The vented spring chamber at the back of a gripper's air cylinder needs a removable cover, 1,200 a year. It sits in an 18 mm H7 seat, 4.1 mm long between a circlip and a shoulder, of which the first 1 mm inside the circlip is flared to lead the ring in, and seals with a 15 × 1.5 mm O-ring so that the chamber breathes only through its filter. A return spring of 13 mm outside diameter bears on its inside, and the piston's 6 mm hexagonal hub stops there too, with up to 121 N; both contact planes lie 1.2 mm inside the circlip's face.

Everything here is round, so the cover is turned from 6061-T6, faced in a second chucking and anodised. At 17.95 mm across and 4 mm long it drops into the seat with 0.1 mm of end play under the circlip.

The ring's groove is 2 mm wide and sits midway, with a 1 mm land on each side. Its 15.4 mm floor leaves 1.3 mm for the 1.5 mm cord, a squeeze of about 13 per cent. That is plenty for a chamber without pressure, and light enough to push in by hand tools.

A pocket 13.5 mm wide and 2.8 mm deep centres the spring and gives it room inside the cover's own length. Between pocket and groove 0.95 mm of wall remains. The floor is 1.2 mm thick, which puts spring and piston stop where they are wanted. Taken as a loosely held disc, it bends under the hub's 121 N at about 2 × 3 × 121/(2π × 1.2²) = 80 MPa, which 6061-T6 carries.

The part in FreeCAD (millimetres):

```python
"""Rear cover."""

import FreeCAD as App
import Part
from FreeCAD import Vector

EDGE = 0.3  # lead-in chamfers
SEAT_D = 18
GLAND_W = 2
GLAND_DEPTH = 1.3
COVER_D, COVER_L, COVER_FLOOR, SPRING_POCKET = 17.95, 4, 1.2, 13.5

r, floor, pocket, land = COVER_D / 2, SEAT_D / 2 - GLAND_DEPTH, SPRING_POCKET / 2, (COVER_L - GLAND_W) / 2
points = [(0, 0), (r, 0), (r, land), (floor, land), (floor, land + GLAND_W), (r, land + GLAND_W), (r, COVER_L - EDGE),
          (r - EDGE, COVER_L), (pocket + EDGE, COVER_L), (pocket, COVER_L - EDGE), (pocket, COVER_FLOOR), (0, COVER_FLOOR), (0, 0)]
profile = Part.Face(Part.makePolygon([Vector(x, 0, z) for x, z in points]))
cover = profile.revolve(Vector(0, 0, 0), Vector(0, 0, 1), 360)

result = cover
Part.show(result)
```
